Between the nylon nose of a wingtip pod and its propeller motor sits a mount that also shields the motor's rear half. One design should serve both wingtips.

Datum: the pod's flat front face, on the motor's axis; z forward, x toward the left wingtip, y up.
- Nose: 36 across, 2.5 thick, with an 8.1 hole in the centre and flush steel sleeves, 5 across, at (±8, 0) and (0, ±9.5). M3 screws come through them from behind into the motor.
- Motor: 28 across, 35.5 long. Its outer bell spins and begins 6 above the base; cooling air enters at the front and leaves at that rear rim.
- Three leads, 4.8 across as a bundle: at (-10, -6.4) on the left wing, (10, -6.4) on the right.
- 22 N, 0.36 N m, 12,300 rpm.
- The pod lies level in cruise and tilts upright, motor on top, for take-off and landing. The motor's driver board is inside it, behind the nose.
- Rain and dust; 400 a year.

A bell at 12,300 rpm needs a wall that stays round and close to it, and the motor needs somewhere to put its heat. Turned 6061-T6 gives both.

The motor stands on a 2.5 mm floor. The four screws clamp that floor between motor and steel sleeves, so the nylon nose carries none of their preload and cannot creep loose. A 7.9 mm spigot, 2 long, centres the cowl in the nose.

The bore is 29, which leaves 0.5 mm round the bell. The wall is 1.2 mm, and 0.8 under two shallow grooves. A 34 mm collar at the foot leads from the 36 mm pod to the 31.4 mm barrel. At 21 mm long, the cowl leaves the front of the bell free for its air. Four 5 mm outlets lie at the height of the bell's rear rim, where that air comes out.

Two holes for the leads, one on each side, make left and right the same piece. Bare 6061 stands up to rain.

Upright, the cowl is a cup: the outlets begin 4 mm above its floor, so with no lower way out, water that runs in round the bell would leave through the lead hole, toward the driver board. A 3 mm drain therefore goes through the collar on the underside (-y). Centred at z = 3.8, it cuts 0.2 mm into the floor, so that no lip holds water back.

The 5 mm hole in the spigot, under the motor's shaft, is blind: 1 mm of metal closes it toward the pod. A through hole would let in what seeps under the motor or through its bearings.

At assembly, both lead holes are filled with neutral-cure silicone sealant: the spare one before the motor goes in, the other from behind once the motor is screwed down, also between the wires. To change a motor, the sealant round its leads is cut out and renewed.

CAD program (FreeCAD, mm):

```python
"""Cowl. The motor's mount. Its screws clamp the floor through steel sleeves, so that the pod's nylon nose bears none of their preload."""

import FreeCAD as App
import Part
from FreeCAD import Vector

COWL_D = 31.4
COWL_LONG = 21
COWL_FLOOR = 2.5
TIP_MOTOR_D = 28
COWL_COLLAR, COWL_GROOVES = (34, 4), (14, 17.5)
TIP_MOTOR_SCREWS = ((8, 0), (-8, 0), (0, 9.5), (0, -9.5))
TIP_LEAD = (-10, -6.4)
COWL_SPIGOT = (8, 5)  # across, and across the blind hole in it
COWL_VENT_D, COWL_VENT_Z, COWL_VENTS = 5, 9, (25, 55, 85, 115)  # outlets for the motor's cooling air, on top
COWL_DRAIN_D, COWL_DRAIN_Z = 3, 3.8  # on the underside; it cuts 0.2 into the floor, so that no lip holds water back


def cylinder(d, a, b):
    way = Vector(*b) - Vector(*a)
    return Part.makeCylinder(d / 2, way.Length, Vector(*a), way)


def holes(d, points, z0, z1):
    return [cylinder(d, (x, y, z0), (x, y, z1)) for x, y in points]


def both(v):
    return (-v, v)


def pair(x, y=0):
    return [(v, y) for v in both(x)]


def lathe(*points):
    """A revolve about z of the outline (radius, z)."""
    outline = [Vector(x, 0, z) for x, z in points]
    face = Part.Face(Part.makePolygon(outline + outline[:1]))
    return face.revolve(Vector(0, 0, 0), Vector(0, 0, 1), 360)


COWL_LEADS = pair(*TIP_LEAD)

r, collar, high, bore, (spigot, hole) = COWL_D / 2, COWL_COLLAR[0] / 2, COWL_COLLAR[1], TIP_MOTOR_D / 2 + 0.5, (d / 2 for d in COWL_SPIGOT)
grooves = [p for z in COWL_GROOVES for p in ((r, z), (r - 0.4, z), (r - 0.4, z + 0.8), (r, z + 0.8))]
cowl = lathe((0, -2), (spigot - 0.4, -2), (spigot - 0.05, -1.6), (spigot - 0.05, 0), (collar, 0), (collar, high), (r, high + 1.5), *grooves, (r, COWL_LONG - 0.5), (r - 0.5, COWL_LONG),
             (bore, COWL_LONG), (bore, COWL_FLOOR), (hole, COWL_FLOOR), (hole, -1), (0, -1))

cuts = holes(3.4, TIP_MOTOR_SCREWS, -1, 4)
cuts += holes(5, COWL_LEADS, -1, 4)  # both are filled with sealant at assembly
vent = cylinder(COWL_VENT_D, (r + 1, 0, COWL_VENT_Z), (r - 3, 0, COWL_VENT_Z))
cuts += [vent.rotated(Vector(0, 0, 0), Vector(0, 0, 1), a) for a in COWL_VENTS]
cuts.append(cylinder(COWL_DRAIN_D, (0, -collar - 1, COWL_DRAIN_Z), (0, 1 - bore, COWL_DRAIN_Z)))

result = cowl.cut(cuts)
Part.show(result)
```
